This upright closes the front of a benchtop microplate stacker and carries its lifting arm; 500 are needed a year. Measured from the machine's middle and the bench, it stands on a base at z 14 and meets two 6 mm side plates at x ±75.5 (M3 at z 34, 122, 148, 182), which continue above z 134 as straps 10 mm deep, a spine resting at z 109 (M3 from below, x -11 and 20), a guide rail (M3, x 0, z 170, 230, 290), a motor shelf (M3, x -43 and -25, z 291), a cover (4.2 mm screws, x ±75, z 200 and 345), a switch (M3, x -54, z 266.5) and a sensor (M3, x 27 and 37, z 169). Plates pass within x ±67.5, up to z 154, cables pass below the spine, the arm's carriage must stop at z 174 near x -16, and the arm bends the upright with 16 N m. The housing's sides lie against the upright at x ±78.5, up to z 155.5; the cover reaches round it, with its inside at x ±84.4 and z 357.4.

The bending peaks beside the plates' opening, because there only two narrow legs remain. I make the opening 137 mm wide and 46 mm high, which leaves legs of 10 x 6 mm. The side plates' straps are stiffer (500 against 180 mm⁴), so each leg takes about 2.1 N m. At its 3.4 mm screw hole that is 2120 / (6.6 x 36 / 6) = 54 MPa, easy for 6061-T6.

A flat 6 mm plate suits laser cutting, with the small holes drilled and tapped in a jig. The thickness also lets the spine's screws run up through the sill's edge, with 1.3 mm left on each side.

Below the sill the plate is open between its legs, for the cables. Above the opening it widens to 168 mm to take the cover's screws. A reamed hole at z 171.5 holds a 5 mm pin whose top stops the arm at z 174. Anodising protects it from wiping.

The model, in build123d:

```python
"""Front bulkhead."""

from build123d import *

NEST_L = 128.4
NEST_YS = (-91, -181)
FOOT_H = 10
HOUSING_X = 80
HOUSING_Z = 155.5
SHEET = 1.5
SOFFIT_Z = 71
TAIL_Y = 330
COVER_X = 87
FRONT_TOP = 360
GATE_X, GATE_Z = 68.5, 155  # the opening that the carrier leaves by
SOCKET_Y = 308
USB_X = -20
USB_HOLES = [(10.5, 0), (-10.5, 0)]
FLOOR_Z = 14
PLATE_T = 6
FRONT_Y = 24
REAR_Y = 264
SILL_Z = 94.5
SPINE_Z = 109
POST_T = 8
OUTER_X = HOUSING_X - SHEET
INNER_X, EDGE_X = OUTER_X - PLATE_T, OUTER_X - PLATE_T / 2
TOWER_Y, DECK_Z = FRONT_Y - PLATE_T, SPINE_Z + PLATE_T
BOARD_T = 1.6
BOARD_Z = 240
BOARD_GAP = 5
BOARD_HOLES = [(0, -11), *[(u, v) for u in (-61, 61) for v in (-50, 50)]]
MAGAZINE_YS = (87, 204)
WALL_Y = 47.6
FRAME_X = 77
BOSS_X = 81
STUD_Z = 169
HANDLE_Z = 556
HANDLE_W = 17
SLEEVE = 0.6
BAR_W = 18
BAR_T = 2
BAR_Z = HANDLE_Z - HANDLE_W / 2 - SLEEVE - BAR_W / 2
HEEL_Z = 165.5
DOG_GAP = 0.8
CAM_X = 73
CAM_Z = 151
CAM_D = 7.94
CAM_YS = (35, 275.5)
CAM_FLAG_R = 14
CAM_SPACER = 23
COUPLING_L = 16
COUPLING_HUB = 5
SEAT_BAR_Z = 143
LOCK_FRONT = (92, 77, 164.5)
GUIDE_H = 10
SHAFT_FLAT = 0.5
POST_Y = sum(MAGAZINE_YS) / 2
LIFT_RAIL_Y = POST_Y - POST_T / 2 - MAGAZINE_YS[0]
LIFT_NUT_Z = 44.5
LIFT_BLOCK_Z = 34
FORK_Z = 51
FORK_T = 2
LIFT_FLAG_X = 18
LIFT_HOME = 1
ARM_HOME = 5
BELT_X = 20
BELT_Z = 120
IDLER_Y = -5
DRIVE_Y = 314
CLAMP_Y = 7
CARRIER_BLOCK_Y = 12
FLAG_X = -20
BRIDGE_Z = DECK_Z + GUIDE_H
BRIDGE_T = 6
ARM_SCREW, ARM_BLOCK_Z, SHELF_Z, ARM_FLAG_X, ARM_RANGE = (-34, -3.5), 264, 287, -44, (-75, 8)
WRIST_CENTRES = 71.6
WRIST_BELT_Z = 254
WRIST_MOTOR_Z = 260
EAR_X = 40
EAR_Y = -34
WRIST_Y = -171
BEAM_Z, BEAM_TOP, POSTS, POST_H = 237, 249, ((-7, -55), (7, -55), (0, -139)), 38
LINK_Z = 222
BOX_X = 34
BOX_Y = 41
BOX_TOP = 230
BOX_COVER = 2
FINGER_Y = 45
FINGER_HOLES = ((-6, 196), (-6, 186), (16, 186))
BRACKET_X = 8.5
OVAL_Z = 211
WRIST_MOTOR_Y = WRIST_Y + WRIST_CENTRES
UP, DOWN, RIGHT, LEFT, BACK, FORE = (0, 0, 1), (0, 0, -1), (1, 0, 0), (-1, 0, 0), (0, 1, 0), (0, -1, 0)
SIDES, PRESS = (1, -1), 0.02
CUT = Mode.SUBTRACT
UNDER = (Align.CENTER, Align.CENTER, Align.MAX)


def at(x, y, z, out=UP, x_dir=None):
    return Plane((x, y, z), x_dir=x_dir, z_dir=out).location


HERE, HALF_TURN = Location(), Rot(Z=180)
MAGAZINES = [Pos(Y=y) for y in MAGAZINE_YS]
FLANKS = [m * turn for m in MAGAZINES for turn in (HERE, HALF_TURN)]
LIFTS = [MAGAZINES[0], MAGAZINES[1] * HALF_TURN]
GRIPPER = Pos(Y=NEST_YS[0])
JAWS = [GRIPPER, GRIPPER * HALF_TURN]
CAMS = [Pos(CAM_X, 0, CAM_Z), Pos(-CAM_X, 0, CAM_Z) * Rot(Y=180)]
CAM_MOTORS = [c * at(0, REAR_Y + PLATE_T + CAM_SPACER, 0, FORE, LEFT) for c in CAMS]
COUPLINGS = [c * at(0, CAM_YS[1] - COUPLING_HUB, 0, BACK, LEFT) for c in CAMS]
COUPLING_BORES = ((CAM_D, COUPLING_HUB / 2), (4, COUPLING_L - COUPLING_HUB / 2))
PULLEYS = [Pos(BELT_X, DRIVE_Y, BELT_Z), at(0, WRIST_MOTOR_Y, WRIST_BELT_Z, DOWN, RIGHT)]
BOARD = at(0, REAR_Y + PLATE_T + BOARD_GAP, BOARD_Z, BACK, LEFT)
SENSORS = [*[at(-LIFT_FLAG_X, POST_Y - s * POST_T / 2, LIFT_NUT_Z + LIFT_HOME, (0, -s, 0), LEFT) for s in SIDES],
           at(FLAG_X, 316, DECK_Z, UP, LEFT), at(ARM_FLAG_X, TOWER_Y, BEAM_TOP + 12.5 + ARM_HOME, FORE, LEFT)]
PLATE_SENSOR = at(32, TOWER_Y, GATE_Z + 12, FORE, RIGHT)


def square(u, v, across, along=None):
    """The four corners of a hole pattern."""
    return [(u + i * across / 2, v + j * (along or across) / 2) for i in SIDES for j in SIDES]


SCREWS = {
    "sides": ("Cap screw M3x10", [at(s * EDGE_X, y, FOOT_H, DOWN) for s in SIDES for y in (60, 228)]),
    "post": ("Cap screw M3x10", [at(x, POST_Y, FOOT_H, DOWN) for x in (-26, 18)]),
    "front bulkhead": ("Button screw M3x12", [at(s * EDGE_X, TOWER_Y, z, FORE) for s in SIDES for z in (34, 122, 148, 182)]),
    "rear bulkhead": ("Button screw M3x12", [at(s * EDGE_X, REAR_Y + PLATE_T, z, BACK) for s in SIDES for z in (34, 122)]),
    "spine": ("Button screw M3x12", [at(x, POST_Y, DECK_Z) for x in (-13, 20)]),
    "sills": ("Cap screw M3x20", [at(x, 0, SILL_Z, DOWN) for x in (-11, 20)], [Pos(Y=FRONT_Y - 3), Pos(Y=REAR_Y + 3)]),
    "board": ("Button screw M3x12", [BOARD * Pos(u, v, BOARD_T) for u, v in BOARD_HOLES]),
    "panel foot": ("Button screw M3x6", [at(s * 50, 277, FLOOR_Z + SHEET) for s in SIDES]),
    "panel top": ("Black screw M3x8", [at(x, TAIL_Y, SPINE_Z + 3, BACK) for x in (-29, -11)]),
    "usb": ("Button screw M2.5x4", [at(USB_X + x, SOCKET_Y, SOFFIT_Z, DOWN) for x, _ in USB_HOLES]),
    "housing": ("Black screw M3x8", [at(s * HOUSING_X, y, 128, (s, 0, 0)) for s in SIDES for y in (40, 61)]),
    "housing side": ("Black screw M3x8", [at(HOUSING_X, y, 22, RIGHT) for y in (84, 212)]),
    "front cover": ("Tapping screw 4.2x16", [at(s * 75, FRONT_Y, z, BACK) for s in SIDES for z in (200, 345)]),
    "rear cover": ("Tapping screw 4.2x16", [at(s * 73, REAR_Y, z, FORE) for s in SIDES for z in (227, 317)]),
    "lift sensors": ("Button screw M3x5", [s * Pos(10, 0, 1.5) for s in SENSORS[:2]]),
    "carrier sensor": ("Button screw M3x6", [SENSORS[2] * Pos(10, 0, 1.5)]),
    "arm sensor": ("Button screw M3x6", [SENSORS[3] * Pos(10, 0, 1.5)]),
    "plate sensor": ("Button screw M3x12", [PLATE_SENSOR * Pos(s * 5, 2, 7) for s in SIDES]),
    "lift motors": ("Cap screw M3x8", [at(x, y, FOOT_H, DOWN) for m in MAGAZINE_YS for x, y in square(0, m, 31)]),
    "lift rails": ("Cap screw M3x8", [o * at(0, LIFT_RAIL_Y - 3, z + k, FORE) for o, z in zip(LIFTS, (22, 42)) for k in (0, 60)]),
    "lift block": ("Cap screw M3x8", [at(x, LIFT_RAIL_Y - GUIDE_H - 5.5, z, FORE) for x, z in square(0, LIFT_BLOCK_Z, 15, 10)], LIFTS),
    "lift nut": ("Cap screw M3x12", [at(0, s * 8, FORK_Z + FORK_T) for s in SIDES], LIFTS),
    "fork": ("Cap screw M3x8", [at(0, 30, FORK_Z + FORK_T)], LIFTS),
    "carrier guide": ("Cap screw M3x8", [at(0, y, DECK_Z + 3) for y in (-1, 19, 119, 219, 319)]),
    "carrier motor": ("Button screw M2.5x10", [at(x, y, DECK_Z) for x, y in square(BELT_X, DRIVE_Y, 23)]),
    "bridge": ("Countersunk screw M3x8", [at(x, y, BRIDGE_Z + BRIDGE_T - 0.5) for x, y in square(0, CARRIER_BLOCK_Y, 15, 16)]),
    "idler": ("Button screw M3x25", [at(BELT_X, IDLER_Y, BELT_Z + 4.5)]),
    "belt clamp": ("Button screw M3x12", [at(BELT_X + 0.5, CLAMP_Y, BRIDGE_Z + BRIDGE_T)]),
    "rails": ("Button screw M3x25", [at(s * (NEST_L / 2 + SHEET), y, BRIDGE_Z + 3, (s, 0, 0)) for s in SIDES for y in (-5, 6)]),
    "ears": ("Button screw M3x16", [at(s * EAR_X, EAR_Y + 5, BRIDGE_Z + 3, (-s, 0, 0)) for s in SIDES]),
    "strips": ("Button screw M2.5x10", [at(s * (NEST_L / 2 + SHEET), y + k * 27, 125, (s, 0, 0)) for s in SIDES for y in NEST_YS for k in SIDES]),
    "pulley": ("Set screw M3x4", [at(6, 0, 7, RIGHT)], PULLEYS),
    "seat": ("Button screw M3x16", [at(EDGE_X, s * 31, SEAT_BAR_Z) for s in SIDES], FLANKS),
    "cam motor": ("Cap screw M2.5x30", [at(0, s * 14, -1.5, DOWN) for s in SIDES], CAM_MOTORS),
    "cam flag": ("Cap screw steel M3x16", [at(1.5 - CAM_FLAG_R, REAR_Y - 4.5, 0, LEFT)], CAMS),
    **{name: (f"Set screw M3x{length}", [at(d / 2 - SHAFT_FLAT + length, 0, z, RIGHT)], COUPLINGS)
       for name, length, (d, z) in zip(("shaft hub", "motor hub"), (4, 6), COUPLING_BORES)},
    "front blocks": ("Countersunk screw M3x20", [at(s * LOCK_FRONT[0], MAGAZINE_YS[0] + k * 8, 139, (s, 0, 0)) for s in SIDES for k in SIDES]),
    "rear blocks": ("Button screw M3x16", [at(s * INNER_X, y, 129, (-s, 0, 0)) for s in SIDES for y in (205, 250)]),
    "wall": ("Cap screw M3x8", [at(FRAME_X - 3, y, 181, RIGHT) for y in (-36, 0, 36)], FLANKS),
    "stud": ("Cap screw M4x5", [at(BOSS_X, 0, STUD_Z, RIGHT)], FLANKS),
    "dog": ("Set screw M4x8", [at(74.1, s * 17, HEEL_Z + DOG_GAP - 8, DOWN) for s in SIDES], FLANKS),
    "cross bar": ("Pan screw M4x6", [at(s * 61.5, -WALL_Y - BAR_T, BAR_Z, FORE) for s in SIDES], MAGAZINES),
    "arm guide": ("Cap screw M3x8", [at(0, TOWER_Y - 3, z, FORE) for z in (170, 230, 290)]),
    "arm block": ("Cap screw M3x16", [at(x, TOWER_Y - GUIDE_H - 13.5, z, FORE) for x, z in square(0, ARM_BLOCK_Z, 15, 16)]),
    "arm nut": ("Cap screw M3x16", [at(ARM_SCREW[0] + s * 8, ARM_SCREW[1], BEAM_TOP + 12.5) for s in SIDES]),
    "arm motor": ("Countersunk screw M3x12", [at(x, y, SHELF_Z, DOWN) for x, y in square(*ARM_SCREW, 31)]),
    "shelf": ("Button screw M3x12", [at(ARM_SCREW[0] + s * 9, FRONT_Y, SHELF_Z + POST_T / 2, BACK) for s in SIDES]),
    "beam": ("Cap screw M4x16", [at(0, y, BEAM_Z + 4.5, DOWN) for y in (-9, 2)]),
    "wrist motor": ("Cap screw M2.5x20", [at(x, y, WRIST_MOTOR_Z - 16.5, DOWN) for x, y in square(0, WRIST_MOTOR_Y, 23)]),
    "wrist pulley": ("Set screw M3x4", [at(0, WRIST_Y + 9.5, WRIST_BELT_Z + 7, BACK)]),
    "arm cover": ("Cap screw M3x8", [at(x, y, BEAM_TOP + POST_H + 2) for x, y in POSTS]),
    "link": ("Button screw M3x35", [at(s * 9, 11 - BOX_Y, LINK_Z, BACK) for s in SIDES], [GRIPPER]),
    "box covers": ("Black screw M3x8", [at(s * (BOX_X + BOX_COVER), k * 35, LINK_Z, (s, 0, 0)) for s in SIDES for k in SIDES], [GRIPPER]),
    "bracket": ("Button screw M2.5x8", [at(-28, s * 24, BOX_TOP) for s in SIDES], [GRIPPER]),
    "grip motor": ("Button screw M2.5x4", [at(BRACKET_X + 1.5, s * 14, OVAL_Z, RIGHT) for s in SIDES], [GRIPPER]),
    "grip cam": ("Set screw M3x3", [at(0, 0, OVAL_Z + 4.5)], [GRIPPER]),
    "finger": ("Cap screw M3x8", [at(x, -FINGER_Y - SHEET, z, FORE) for x, z in FINGER_HOLES], JAWS),
}
CLEARANCE = {2: 2.4, 2.5: 2.9, 3: 3.4, 4: 4.5, 4.2: 4.5}


def screw_size(kind):
    return [float(n) for n in kind.split()[-1].lstrip("M").split("x")]


def seats(group, origin=HERE):
    """Where the heads of a group of screws bear, as seen from an origin."""
    _, places, origins = (*SCREWS[group], [HERE])[:3]
    return [origin.inverse() * o * p for o in origins for p in places]


def bore(places, d, depth):
    with Locations(*places):
        Cylinder(d / 2, depth, align=UNDER, mode=CUT)


def clear(*groups, origin=HERE, sunk=0, play=0):
    """Clearance holes for groups of screws, counterbored if sunk."""
    for group in groups:
        kind = SCREWS[group][0]
        d, length = screw_size(kind)
        bore(seats(group, origin), CLEARANCE[d] + play, length)
        with Locations(*[seat * Pos(Z=sunk) for seat in seats(group, origin)]):
            if kind.startswith("Countersunk"):
                Cone(0, 3.4 + sunk, 3.4 + sunk, align=UNDER, mode=CUT)
            elif sunk:
                Cylinder(d + play / 2, sunk, align=UNDER, mode=CUT)


def tap(*groups, origin=HERE, past=2):
    """Tapped holes that end past the screws' tips."""
    for group in groups:
        d, length = screw_size(SCREWS[group][0])
        bore(seats(group, origin), d, length + past)


def front(y):
    return Plane.XZ.offset(-y)


def outline(*corners, mode=Mode.ADD):
    """A polygon in the open sketch; a corner's third number is its radius."""
    face = Face(Wire.make_polygon([c[:2] for c in corners]))
    for u, v, r in (c for c in corners if len(c) == 3):
        face = face.fillet_2d(r, [face.vertices().sort_by_distance((u, v, 0))[0]])
    add(face, mode=mode)


def both_halves(*half):
    return [*half, *[(-c[0], *c[1:]) for c in reversed(half)]]


def bulkhead_outline(shoulder, top, gate_top):
    outline(*both_halves((62, SILL_Z, 6), (62, FLOOR_Z), (OUTER_X, FLOOR_Z), (OUTER_X, shoulder),
                         (COVER_X - 3, shoulder), (COVER_X - 3, top - 3, 2)))
    outline(*both_halves((GATE_X, SPINE_Z, 1), (GATE_X, gate_top, 1)), mode=CUT)


ARM_STOP = at(-16, FRONT_Y, BEAM_TOP + ARM_RANGE[0] - 2.5, FORE)

with BuildPart() as p:
    with BuildSketch(front(FRONT_Y)):
        bulkhead_outline(HOUSING_Z + 6, FRONT_TOP, GATE_Z)
    extrude(amount=PLATE_T)
    clear("front bulkhead", "front cover", "shelf", "sills")
    tap("arm guide", "arm sensor", "plate sensor")
    bore([ARM_STOP * Pos(Z=PLATE_T)], 5 - PRESS, PLATE_T)

result = p.part
```
